This plate fixes a motorized microscope stage to the microscope and carries the lower pair of guide rails. Take the optical axis and the mounting face as datum, y to the rear. The carrier below is 140 mm wide and takes countersunk M4 screws in mirrored groups 50 to 71 mm apart, and pins at x = ±42, y = 23. The screw places are x = ±25 and ±34.5 at y = 41; x = ±35.5 at y = 49, 57.5, -47.5 and -55.5; x = ±25.5 at y = 83; and x = ±30.5 at y = -45. Two rails, 200 long, 8.3 wide and 8 high, lie with their backs at x = ±88 and their undersides 0.5 above the mounting face; their M3 screws are at x = ±91.5, every 25 mm. A plate slides past 8.5 above the mounting face, and is relieved to 9 over the rails. The microscope needs room behind y = 89, between x = ±75, with front corners of 5 mm radius.

A drive arm bolts up from below, 5 under the mounting face: M4 at x = 80, y = -19 and 9, and 3 mm pins at y = -27 and 17, standing in 4 mm. It brings 360 N along y, acting at x = 135. The rails carry 15 kg. Light needs a 75 mm opening. Dry lab, 200 a year.

The rails must lie flat and parallel, so I mill the plate from 6061-T6. Both sides are roughed and the plate rests before the seats and the mounting face are finished.

It is 8 mm thick over the carrier, 0.5 under the sliding plate. Two side flanges drop 5 mm below the mounting face and leave a channel 144 mm wide, 2 mm clear of the carrier on each side. They also leave 5.5 mm under the rail seats for M3 threads, and 13 mm at the drive arm for M4 threads 8.2 deep.

The arm's force acts 55 mm outside its pins, which are 44 apart. Each pin takes 360 x 55 / 44 = 450 N along x and 180 N along y, together 485 N. Over 3 x 4 mm of aluminium that is 40 MPa.

The aperture is 85 mm, with a 14 mm radius notch at its front. Sixteen countersunk holes cover the screw groups. An M4 head is up to 9 mm across, and some neighbours on each side are only 5.6 to 8.5 mm apart. Of two such neighbours only one takes a screw, so at most twelve screws fit at once.

The part in CadQuery (millimetres):

```python
"""Base plate. Built about the optical axis, on its mounting face."""

import cadquery as cq

BASE_Z = 36.5  # height of the mounting face in the whole stage, as is Y_RAIL_Z for the rail seats; here the mounting face is z = 0
Y_RAIL_Z = 37
INSERT_D = 5
PITCH = {2: 0.4, 2.5: 0.45, 3: 0.5, 4: 0.7, INSERT_D: 0.5}
CORE = {d: round(d - pitch, 2) for d, pitch in PITCH.items()}
DOWEL_TIGHT = 2.98
DOWEL_DEPTH = 5
DOWEL_DRILL = 2.8
DOWEL_DRILL_DEPTH = 6
RAIL_W = 8.3
RAIL_PITCH = 25
RAIL_HOLE_Y = 3.5
Y_RAIL_L = 200
Y_GUIDE_IN = 88
Y_RAIL_HOLES = [RAIL_PITCH * (k + 0.5) - Y_RAIL_L / 2 for k in range(Y_RAIL_L // RAIL_PITCH)]
Y_SCREW_X = 135
Y_BLOCK_Y = -154
NUT_X = 149  # from Y_BLOCK_Y to the middle of the drive arm
ARM_Y = -55
ARM_HOLES, ARM_DOWELS = ([(s * x, ARM_Y) for s in (-1, 1)] for x in (14, 22))
NOTCH_R = 5
BASE_T, APERTURE_D, APERTURE_NOTCH_R, APERTURE_NOTCH_Y = 8, 85, 14, -35
BASE_REAR, BASE_NOTCH_X = 89, 75
BASE_HALF, FLANGE_X, FLANGE_H = Y_GUIDE_IN + RAIL_W, 72, 5
MOUNT_HOLES = [(s * x, y) for s in (-1, 1) for x, y in ((25, 41), (34.5, 41), (35.5, 49), (35.5, 57.5), (25.5, 83), (30.5, -45), (35.5, -47.5), (35.5, -55.5))]
MOUNT_D, MOUNT_SINK = 4.3, 9  # ISO 10642 M4 into the microscope's stage carrier
MOUNT_PINS, MOUNT_PIN_D = [(s * 42, 23) for s in (-1, 1)], 3.5
BASE_RAIL_HOLES = [(s * (Y_GUIDE_IN + RAIL_HOLE_Y), y) for s in (-1, 1) for y in Y_RAIL_HOLES]
BASE_ARM_HOLES, BASE_ARM_DOWELS = ([(Y_SCREW_X + y, Y_BLOCK_Y + NUT_X + x) for x, y in holes] for holes in (ARM_HOLES, ARM_DOWELS))
ARM_TAP = 8.2


def core_depth(size, depth):
    """How deep the tap drill goes for a blind thread."""
    return round(depth + 1.6 * PITCH[size], 1)


def drilled(points, d, depth):
    """Holes drilled upwards from the underside of the flanges."""
    return cq.Workplane("XY", origin=(0, 0, -FLANGE_H)).pushPoints(points).circle(d / 2).extrude(depth)


bottom = cq.Workplane("XY", origin=(0, 0, -FLANGE_H))
top = cq.Workplane("XY", origin=(0, 0, BASE_T))

notch = (
    cq.Workplane("XY", origin=(0, (BASE_REAR + Y_RAIL_L) / 2, -FLANGE_H))
    .rect(2 * BASE_NOTCH_X, Y_RAIL_L - BASE_REAR)
    .extrude(FLANGE_H + BASE_T)
    .edges("|Z")
    .fillet(NOTCH_R)
)

# channel for the stage carrier
channel = cq.Workplane("XY").rect(2 * FLANGE_X, Y_RAIL_L).extrude(-FLANGE_H)

# rail seats
seats = (
    cq.Workplane("XY", origin=(0, 0, Y_RAIL_Z - BASE_Z))
    .pushPoints([(s * (Y_GUIDE_IN + BASE_HALF) / 2, 0) for s in (-1, 1)])
    .rect(RAIL_W, Y_RAIL_L)
    .extrude(BASE_T)
)

base = (
    bottom.rect(2 * BASE_HALF, Y_RAIL_L)
    .extrude(FLANGE_H + BASE_T)
    .cut(notch)
    .cut(channel)
    .cut(seats)
    .copyWorkplane(top)
    .pushPoints([(0, 0)])
    .hole(APERTURE_D)
    .copyWorkplane(top)
    .pushPoints([(0, APERTURE_NOTCH_Y)])
    .hole(2 * APERTURE_NOTCH_R)
    .copyWorkplane(top)
    .pushPoints(MOUNT_HOLES)
    .cskHole(MOUNT_D, MOUNT_SINK, 90, BASE_T)
    .copyWorkplane(top)
    .pushPoints(MOUNT_PINS)
    .hole(MOUNT_PIN_D, BASE_T)
    .copyWorkplane(top)
    .pushPoints(BASE_RAIL_HOLES)
    .hole(3, BASE_T + FLANGE_H)
)

# blind threads, with the tap drill's hole below them
base = base.cut(drilled(BASE_ARM_HOLES, 4, ARM_TAP))
base = base.cut(drilled(BASE_ARM_HOLES, CORE[4], core_depth(4, ARM_TAP)))

# blind reamed holes, with the drill's hole below them
base = base.cut(drilled(BASE_ARM_DOWELS, DOWEL_TIGHT, DOWEL_DEPTH))
base = base.cut(drilled(BASE_ARM_DOWELS, DOWEL_DRILL, DOWEL_DRILL_DEPTH))

result = base
```
